When a floor robot drives on to its dock, sprung contacts slide along its underside and pass 0.6 A at 19 V; each of the two contact faces is one of these parts, so 120,000 are needed a year. The face lies in a recess 16.6 x 24.6 and 0.3 deep in a plastic floor 3.5 thick. Two slots, 4.3 wide, go through the floor on the recess's long centreline, from 10.65 to 12.05 on either side of its middle, and a lead is soldered on from inside. Mopped floors keep the place damp.

Brass sheet conducts, bends and solders well, and at 120,000 a year a progressive stamping tool pays. Nickel plating protects the face from damp and from the sliding contacts.

The sheet is 0.5 thick. In a recess 0.3 deep, the face stands 0.2 proud, so the dock's contacts touch metal before plastic.

At both ends a tab 4 wide is bent up through its slot. The tabs are 7 high overall and stand 3.3 above the floor inside, which is enough to solder a lead to. The one with the lead carries 0.6 A on 2 mm², a light load.

The broad face, 16 x 21, stops 0.5 short of the bends, so only the narrow tabs are bent and the face stays flat. The inside radius equals the sheet's thickness, which brass takes without cracking.

The model, in CadQuery:

```python
"""Charging plate. It is bonded into its seat, and its two tabs pass through the floor; the rear one takes the lead."""

import cadquery as cq

PLATE_W = 16
PLATE_L = 24
PLATE_T = 0.5
PLATE_BEND = 0.5
TAB_W = 4
TAB_H = 7

half, bend = PLATE_L / 2, PLATE_BEND + PLATE_T

inside = (
    cq.Workplane("XY", origin=(0, 0, PLATE_T))
    .box(2 * TAB_W, PLATE_L - 2 * PLATE_T, TAB_H, centered=(True, True, False))
    .edges("|X and <Z")
    .fillet(PLATE_BEND)
)
tabs = (
    cq.Workplane("XY")
    .box(TAB_W, PLATE_L, TAB_H, centered=(True, True, False))
    .edges("|X and <Z")
    .fillet(bend)
    .cut(inside)
)
plate = (
    cq.Workplane("XY")
    .box(PLATE_W, 2 * (half - bend - 0.5), PLATE_T, centered=(True, True, False))
    .edges("|Z")
    .fillet(1.5)
    .union(tabs)
)

result = plate
```
